A compression spring sits in series with a pull cord in a prosthetic cuff. It needs something inside it that keeps it straight and ends its stroke.

- Spring: 8.5 mm outside, 5.3 mm inside, 43 mm long as fitted, wire 1.6 mm, 18 coils in all. It lies in a 9 mm bore.
- Front end: the spring rests on a fixed cap with a 3.3 mm hole on the axis.
- Rear end: it pushes on an M3 washer, 7 mm in diameter, which lies on the socket face of a screw head that moves forward with the cord.
- The stroke must end after 9 mm, wherever the screw is set.
- A 2.5 mm hexagon key must reach the screw from the front, along the axis.
- Force: 125 N in the spring at the end of the stroke, and up to 150 N in the cord.
- Quantity: 100 a year.

I make it a flanged tube that travels with the spring's moving end. The spring pushes on the flange, 8.5 mm across and 1.5 mm thick, which carries the force inward to the smaller washer.

The tube reaches 34 mm beyond the flange. With the spring at 43 mm, its tip meets the cap after 9 mm. The stop depends only on the spring's length, so turning the screw doesn't change it. The coils would close at 18 x 1.6 = 28.8 mm, so they never touch.

The outside is 5 mm, which leaves 0.15 mm to the coils. The 3.3 mm bore passes the key, which is 2.9 mm over its corners. The wall left is 0.85 mm, with an area of 11 mm2. At the end of the stroke the spring still carries 125 N, so the tube takes only the other 25 N, or about 2 MPa. PA12 bears that, and it slides quietly on the wire. It is sintered upright, with no tooling.

As drawn, the guide doesn't make sure that the key gets through the washer. Nothing centres the washer: 7 mm wide in a 9 mm bore, it can drop 1 mm, and its 3.2 mm hole leaves only 0.15 mm round the key. It must be glued to the back of the flange before the two go in, lined up on a 3.2 mm drill shank through both holes.

The part in CadQuery (millimetres):

```python
"""Spring guide. Keeps the spring straight. Its tip meets the cap at the end of the stroke, wherever the screw is set."""

import cadquery as cq

END_PLAY = 0.2
CAP_KEY_D = 3.3
TENSION_STROKE = 9
SPRING_D = 8.5
SPRING_L = 43
GUIDE_D, GUIDE_FLANGE_T = 5, 1.5

guide = (
    cq.Workplane("XY")
    .circle(GUIDE_D / 2)
    .extrude(GUIDE_FLANGE_T + SPRING_L - TENSION_STROKE)
    .faces(">Z")
    .edges()
    .chamfer(END_PLAY)
)
flange = cq.Workplane("XY").circle(SPRING_D / 2).extrude(GUIDE_FLANGE_T)

result = guide.union(flange).faces(">Z").workplane().hole(CAP_KEY_D)
```
